- A hand-tightened part that clamps a folding antenna holder against its bracket, on top of a multirotor.
- The holder is a disc of about 16 mm; this part presses on its flat face.
- An M3 screw stands out of that face by 4 mm, on the disc's axis.
- The bracket's foot lies 8 mm below the screw's axis and reaches under this part.
- Slackened by half a turn, it must let the holder swing through 90°; tightened with two fingers, it must hold a light antenna rod in the wind.
- Used outdoors, sometimes with gloves.
- 400 a year.

Grip and the foot below it settle the diameter. At 14 mm the knob clears the foot by 1 mm and is as large as fingers can have there. Its rim is plain; a knurl would suit gloves and wet hands better.

It is 4.5 mm thick, so the screw's 4 mm all engage and its end stays 0.5 mm inside the outer face. The M3 thread goes right through, which is simple to tap and lets dirt out. The flat inner face presses on the disc over nearly its full width, which gives the friction a good radius. The outer edge has a 0.8 mm chamfer.

Turned and tapped from 6061-T6 bar, then anodised against weather. A moulded knob would need a tool and a metal insert for only 400 pieces.

The part in build123d (millimetres):

```python
"""Antenna knob."""

from build123d import *

KNOB_D, KNOB_T, KNOB_CHAMFER = 14, 4.5, 0.8
UP, DOWN = (Align.CENTER, Align.CENTER, Align.MIN), (Align.CENTER, Align.CENTER, Align.MAX)


def drill(places, d, depth):
    """Holes in the part being built, down each place's Z."""
    with Locations(*places):
        Cylinder(d / 2, depth, align=DOWN, mode=Mode.SUBTRACT)


with BuildPart() as part:
    Cylinder(KNOB_D / 2, KNOB_T, align=UP)
    chamfer(part.edges().filter_by(GeomType.CIRCLE).group_by(Axis.Z)[-1], KNOB_CHAMFER)
    drill([(0, 0, KNOB_T)], 3, KNOB_T)

result = part.part
```
